A small servo motor needs its pinion. Measure from the motor's front face, z = 0, on the shaft's axis. The shaft is 0.7 mm in diameter and ends at z = 3.2; the motor's mount covers everything below z = 0.75. The motor goes into the mount from below with the pinion already on, through a hole 1.92 mm across its flats.

The pinion drives a 28-tooth wheel of module 0.14 and 20 degrees pressure angle, at a centre distance of 2.66 mm. That wheel's teeth are shifted inward by 0.4 module, its tip radius is 2.044 mm, and it lies between z = 1.8 and 3.0, with 0.1 mm of end play each way. Backlash is already taken off the wheel.

Stall torque is 2.7 mN m, and the free motor reaches 40,000 rpm in both directions. Grease is applied once. We build 20,000 a year.

Centre distance and module leave 38 teeth for the pair, so the pinion has 10. Hobbing or moulding each one is needless: it is parted off drawn brass rod that already has the teeth, and only the bore is reamed.

The bore is 0.69 mm, a 0.01 mm press on the shaft. That leaves 0.24 mm of brass under the tooth roots.

The teeth are shifted out by 0.4 module to match the wheel, which also thickens their feet. The tip diameter is 1.76 mm, which passes the mount's hole with 0.08 mm to spare on each side.

At stall the tooth force is 2.7 / 0.7 = 3.9 N. Over the wheel's 1.2 mm face, with a form factor of 0.33, that is about 70 MPa, easy for brass.

The length is 1.7 mm. With its end flush with the shaft's, the pinion overlaps the wheel by 0.3 mm below and 0.2 mm above, which covers the end play.

CAD program (CadQuery, mm):

```python
"""Motor pinion. Here z = 0 is its lower end, which stands 1.5 mm above the motor's front face."""

import math
import cadquery as cq

MOTOR_SHAFT_D = 0.7
LEAD_IN = 0.1
PRESS = 0.01


class Stage:
    def __init__(self, module, pinion, wheel, z, face, backlash):
        self.module, self.pinion, self.wheel = module, pinion, wheel
        self.z, self.face, self.backlash = z, face, backlash


STAGES = [Stage(0.14, 10, 28, 18.2, 1.2, 0.03), Stage(0.14, 9, 36, 17.3, 0.65, 0.025), Stage(0.18, 9, 26, 9.1, 1.4, 0.01), Stage(0.2, 9, 23, 10.75, 2.5, 0.008), Stage(0.3, 9, 24, 13.7, 3.0, 0.012)]
PRESSURE_ANGLE, SHIFT = 20, 0.4  # pinions shifted out, wheels in; the backlash comes off the wheels
PINION_ADDENDUM, TIP_ROOM, ROOT_ROUND = 0.9, 0.25, 0.55  # in modules: short enough for a tip land of 0.4, under the other gear's tips, least height of the round root
MOTOR_PINION_L = 1.7


def polar(origin, distance, angle):
    return origin[0] + distance * math.cos(math.radians(angle)), origin[1] + distance * math.sin(math.radians(angle))


def tip_r(stage, wheel):
    return stage.module * (stage.wheel / 2 + 1 - SHIFT if wheel else stage.pinion / 2 + PINION_ADDENDUM + SHIFT)


def centres(stage):
    return stage.module * (stage.pinion + stage.wheel) / 2


def bore(gear, d):
    """A gear's bore, with a lead-in at each end."""
    mouths = cq.selectors.BoxSelector((-0.1, -0.1, -1), (0.1, 0.1, MOTOR_PINION_L + 1))
    return gear.faces(">Z").workplane(origin=(0, 0, 0)).hole(d).edges(mouths).chamfer(LEAD_IN)


def gear_teeth(stage, wheel):
    """Involute outline of a stage's wheel or pinion, with round roots and a tooth on +x."""
    m, count, shift, thinned = stage.module, *((stage.wheel, -SHIFT, stage.backlash) if wheel else (stage.pinion, SHIFT, 0))
    angle = math.radians(PRESSURE_ANGLE)
    base_r, top_r = m * count / 2 * math.cos(angle), tip_r(stage, wheel)
    root_r = centres(stage) - tip_r(stage, not wheel) - m * TIP_ROOM
    foot_r = max(base_r, root_r + m * ROOT_ROUND)
    flank = [foot_r + (top_r - foot_r) * f for f in (0, 0.05, 0.2, 0.45, 0.7, 1)]
    involute = lambda a: math.tan(a) - a
    half = lambda r: math.degrees((math.pi / 2 + 2 * shift * math.tan(angle) - thinned / m) / count + involute(angle) - involute(math.acos(min(base_r / r, 1))))
    at = lambda r, a: polar((0, 0), r, a)
    teeth = cq.Workplane("XY").moveTo(*at(foot_r, -half(foot_r)))
    for k in range(count):
        mid, step = 360 * k / count, 360 / count
        teeth = (
            teeth.spline([at(r, mid - half(r)) for r in flank[1:]], includeCurrent=True)
            .threePointArc(at(top_r, mid), at(top_r, mid + half(top_r)))
            .spline([at(r, mid + half(r)) for r in flank[-2::-1]], includeCurrent=True)
            .threePointArc(at(root_r, mid + step / 2), at(foot_r, mid + step - half(foot_r)))
        )
    return teeth.close()


pinion = gear_teeth(STAGES[0], wheel=False).extrude(MOTOR_PINION_L)
pinion = bore(pinion, MOTOR_SHAFT_D - PRESS)

result = pinion
```
